At each end of a hospital robot, a flat end cap has a bay for the emergency stop button, and this piece fills the bay and holds the button. The bay is 102 mm wide, 30 deep and 24 high, open to the front, above and below, and reaches 26 mm to one side of the robot's middle and 76 to the other. Its rear corners are rounded to 4.5 mm, and its rear wall has an opening 22 wide on the middle for the button's body. The rear cap goes on below the bay, with a front wall 6 thick and behind it the hollow for the lift's drive and board. The button sits on the middle, 12.5 mm below the cap's top; it needs a 16 mm panel hole, has a 24 mm head that stands 20 mm off the panel, and is held by an 18.5 mm ring nut, 3 thick, from behind. People must hit it easily, but passing objects shouldn't catch it. The cap's outer edge is rounded to 3 mm. 400 a year.

At 400 a year, a piece with a recess in front and hollows behind isn't worth a mould. I print it in PA12 powder, paint it a little lighter than the cap and glue it in, with 0.2 mm of play at each side.

The button's panel lies 19 mm behind the front face, so only the slightly domed top of the head stands proud, by 1 mm. The recess round it is 40 mm wide at the panel and about 47 at the face, which leaves some 10 mm for fingers on each side of the head. It is open above and below, because a 24 mm head takes up the whole height. At the rear, drip water and small objects would then fall through a gap of some 9 by 13 mm on each side of the head into the cap's hollow, onto the lift's electrics. So I ask the rear cap's designer for a floor under the recess, 2 mm thick and 50 wide, from the cap's front wall 15 mm back to under the panel. Its top is level with the top of that wall, 1 mm below this piece and 0.5 below the head, so water can leave over the wall. When I glue this piece in, a bead along the lower edges of the panel and of both sides of the recess fills the 1 mm, or water runs off the floor sideways. The floor is part of the cap, so the model below holds only this piece.

The panel is 3 mm thick. Behind it, a pocket 26 wide and 8 deep takes the ring nut and opens to the rear for the button's body and leads.

The long side of the block is hollowed from below to 3 mm walls, except toward the button, where 5 mm or more remain; this saves powder. The upper front edge has the cap's 3 mm round.

CAD program (build123d, mm):

```python
"""Stop holder.

The origin lies on the floor at the robot's middle: x points out of the cap, whose front face is at x = 502.5, and the cap's top is at z = 325.
"""

from build123d import *

WALL = 3
MODULE_HALF = 502.5
DECK_Z = 325
CAP_LOW_Z = 301
CAP_EDGE_R = 3
HOLDER_Y, HOLDER_DEPTH, STOP_BAY, STOP_SUNK, STOP_Z = (-26, 76), 30, 50, 19, 312.5
STOP_HOLE = 16.2


def outline(points, radius=0):
    """A polygon; a point's third number, or else radius, rounds that corner."""
    turn = sum(a[0] * b[1] - b[0] * a[1] for a, b in zip(points, [*points[1:], points[0]]))
    with BuildSketch() as sketch:
        Polygon(*[p[:2] for p in (points if turn > 0 else points[::-1])], align=None)
        for p in points:
            if r := p[2] if len(p) > 2 else radius:
                fillet(sketch.vertices().sort_by_distance((p[0], p[1], 0))[0], r)
    return sketch.sketch


def symmetric(points):
    """Half an outline at y > 0, closed by its mirror image."""
    return [*points, *[(p[0], -p[1], *p[2:]) for p in points[::-1]]]


def block(x0, x1, y0, y1, z0, z1, mode=Mode.ADD):
    with Locations(((x0 + x1) / 2, (y0 + y1) / 2, (z0 + z1) / 2)):
        Box(abs(x1 - x0), abs(y1 - y0), abs(z1 - z0), mode=mode)


def rod(diameter, z0, z1, at=((0, 0),), plane=Plane.XY, mode=Mode.ADD):
    """Round bars along the plane's normal, from z0 to z1."""
    with Locations(*[plane.location * Pos(x, y, (z0 + z1) / 2) for x, y in at]):
        Cylinder(diameter / 2, abs(z1 - z0), mode=mode)


def bore(diameter, z0, z1, at=((0, 0),), plane=Plane.XY):
    rod(diameter, z0, z1, at, plane, Mode.SUBTRACT)


back, panel, y0, y1 = MODULE_HALF - HOLDER_DEPTH, MODULE_HALF - STOP_SUNK, HOLDER_Y[0] + 0.2, HOLDER_Y[1] - 0.2
with BuildPart() as holder:
    with BuildSketch(Plane.XY.offset(CAP_LOW_Z)):
        add(outline([(back, y0, 5), (MODULE_HALF, y0), (MODULE_HALF, y1), (back, y1, 5)]))
    extrude(amount=DECK_Z - CAP_LOW_Z)
    fillet(holder.edges().group_by(Axis.Z)[-1].sort_by(Axis.X)[-1], CAP_EDGE_R)
    with BuildSketch(Plane.XY.offset(CAP_LOW_Z)):
        add(outline(symmetric([(MODULE_HALF + 1, STOP_BAY / 2 - 1.5), (panel, STOP_BAY / 2 - 5, 7)])))
    extrude(amount=DECK_Z, mode=Mode.SUBTRACT)
    block(back, panel - WALL, -13, 13, CAP_LOW_Z, DECK_Z - 2.5, Mode.SUBTRACT)
    block(back + WALL, MODULE_HALF - WALL, STOP_BAY / 2 + WALL, y1 - WALL, CAP_LOW_Z, DECK_Z - WALL, Mode.SUBTRACT)
    bore(STOP_HOLE, back, panel, [(0, STOP_Z)], Plane.YZ)

result = holder.part
```
